In a warehouse vehicle two upright steel webs stand on the floor plate. The wheel arms bear outside them and try to tilt them. This part keeps the webs at their distance near the top.

- The webs' inner faces are 452 mm apart. Each web is 6 mm thick and has a 6.6 mm hole on the part's axis.
- Load: 1.3 kN along the axis, as push or pull, with less than 0.1 mm of change in length.
- A motor case passes 15 mm behind the axis, and a hinge comes down to 19 mm above it. Touch neither.
- It is lowered between the finished webs; tools reach it only from outside them.
- Dry indoor use.
- 1,500 a year.

The load runs straight along the axis, so a plain round bar will do, sawn to 452 mm. Its end faces bear on the webs and take the push. An M6 thread, 16 mm deep in each end, takes a screw from outside through the web's hole and holds the pull.

Buckling sets the diameter. An aluminium bar of 16 mm with pinned ends buckles at π² × 69,000 × 3,217 / 452² = 10.7 kN, eight times the load. At 10 mm it would be 1.6 kN, too close to 1.3. The 16 mm bar shortens by 1,300 × 452 / (69,000 × 201) = 0.04 mm, and leaves 7 mm to the motor case.

Sawing, drilling and tapping are the only steps. The sawn length sets the webs' distance, so it is the one size to watch.

The part in build123d (millimetres):

```python
"""Web strut. Holds the webs upright, with 1.3 kN, against the wheel arms that bear outside them.

Drawn along z, with its middle at the origin; in the vehicle it lies level, from web to web.
"""

from build123d import *

PITCH = {3: 0.5, 4: 0.7, 5: 0.8, 6: 1.0, 8: 1.25}
WEB_X = 226
STRUT_D = 16
UP = (0, 0, 1)
DOWN = (0, 0, -1)
RIGHT = (1, 0, 0)
UNDER = (Align.CENTER, Align.CENTER, Align.MAX)
CUT = Mode.SUBTRACT


def at(x, y, z, way=UP):
    """A place whose z points along way; if that is level, its y points up."""
    return Plane((x, y, z), RIGHT if abs(way[2]) == 1 else Vector(UP).cross(Vector(way)), way).location


def disc(diameter, z0, z1, points=((0, 0),), mode=Mode.ADD):
    with Locations(*[(x, y, (z0 + z1) / 2) for x, y in points]):
        Cylinder(diameter / 2, abs(z1 - z0), mode=mode)


def drilled(places, diameter, depth):
    with Locations(*places):
        Cylinder(diameter / 2, depth, align=UNDER, mode=CUT)


def tapped(places, size, depth):
    """Blind threads, with the core drilled three pitches deeper."""
    drilled(places, size, depth)
    drilled(places, size - PITCH[size], depth + 3 * PITCH[size])


with BuildPart() as part:
    disc(STRUT_D, -WEB_X, WEB_X)
    tapped([at(0, 0, WEB_X), at(0, 0, -WEB_X, DOWN)], 6, 16)

result = part.part
```
